Above the front doors of a large cabinet, a flat steel fascia lies 20 mm behind the faces of the hood above it and the corner pillar beside it; this panel fills that step at the right end. From the cabinet's centreline, the pillar's edge is 970.5 mm out, the hood's lower edge is 2247 mm above the floor and the fascia's underside 1988.5 mm; the middle 900 mm must stay free for a status light, and the inner edge should lean outward toward the top, near the 40 degrees of a recess in the hood. It carries no load beyond a hand's push, and 60 are made a year.

This is a cover that must look like a solid step, so I fold a shallow pan from 1.5 mm DC01 with 20 mm flanges that stand on the fascia and bring its face flush with hood and pillar. Steel lets it be welded on and painted with the fascia.

The face runs from 466 mm out at the bottom and 675 mm at the top to 968 mm, leaving 2.5 mm to the pillar's edge. The inner edge leans 39 degrees. Three edges have flanges: the leaning one, the outer one and the bottom. The top has none, since the hood closes it. At the inner foot the edges meet at only 51 degrees, where two flanges that ran right to the point would cut into each other. A bottom flange that stopped 33.5 mm short would leave a hole of about 31 x 18 mm in the underside, which shows from below and spoils the solid look. Both flanges therefore start 3.5 mm from the point, where they clear each other by 0.3 mm. This slit stays open, as do a notch of about 6 x 5 mm at the point itself, where the two bends end, a 3 mm slit at the outer foot, and two gaps under the hood, where the leaning and the outer flange end 3.5 mm short of the top corners: before painting, all five are closed with weld and ground flush.

The part in CadQuery (millimetres):

```python
"""Right fascia cheek."""

import math
import cadquery as cq

T = 1.5
UPPER = 975
Z_SEAM = 2247
FASCIA_Y = 968
FASCIA_DEEP = 20
FASCIA_TOP = 675
FASCIA_FOOT = 466
Z_BEAM = 1990
REAR = (1, 0, 0)

R = 2 * T  # outside radius of the bends
INSET = 3.5


def flange(a, b, bend_start, bend_end):
    """The flange on the edge a-b, shorter by INSET at both ends, and its bend, which stops short of the corners by bend_start and bend_end."""
    a, b = cq.Vector(-UPPER, *a), cq.Vector(-UPPER, *b)
    length = (b - a).Length
    edge = (b - a).normalized()

    def section(start):
        # local x runs to the rear, local y into the face
        return cq.Workplane(cq.Plane(origin=a + edge * start, xDir=REAR, normal=edge))

    outer = R - R * math.sqrt(0.5)
    inner = R - (R - T) * math.sqrt(0.5)
    bend = (
        section(bend_start)
        .moveTo(0, R)
        .lineTo(T, R)
        .threePointArc((inner, inner), (R, T))
        .lineTo(R, 0)
        .threePointArc((outer, outer), (0, R))
        .close()
        .extrude(length - bend_start - bend_end)
    )
    leaf = (
        section(INSET)
        .moveTo(R, 0)
        .lineTo(FASCIA_DEEP, 0)
        .lineTo(FASCIA_DEEP, T)
        .lineTo(R, T)
        .close()
        .extrude(length - 2 * INSET)
    )
    return bend.union(leaf)


z = Z_BEAM - T
top_inner = (-FASCIA_TOP, Z_SEAM)
foot_inner = (-FASCIA_FOOT, z)
foot_outer = (-FASCIA_Y, z)
top_outer = (-FASCIA_Y, Z_SEAM)

foot_angle = math.atan2(Z_SEAM - z, FASCIA_TOP - FASCIA_FOOT)
foot_room = R / math.tan(foot_angle / 2)  # the bends end where they meet at the inner foot

face = (
    cq.Workplane("YZ", origin=(-UPPER, 0, 0))
    .polyline([
        (-FASCIA_TOP - R / math.sin(foot_angle), Z_SEAM),
        (-FASCIA_FOOT - foot_room, z + R),
        (-FASCIA_Y + R, z + R),
        (-FASCIA_Y + R, Z_SEAM),
    ])
    .close()
    .extrude(T)
)

# 3.5 keeps the flanges apart at the inner foot; the gaps at all four corners are welded up and ground flush
result = (
    face
    .union(flange(top_inner, foot_inner, INSET, foot_room))
    .union(flange(foot_inner, foot_outer, foot_room, INSET))
    .union(flange(foot_outer, top_outer, INSET, INSET))
)
```
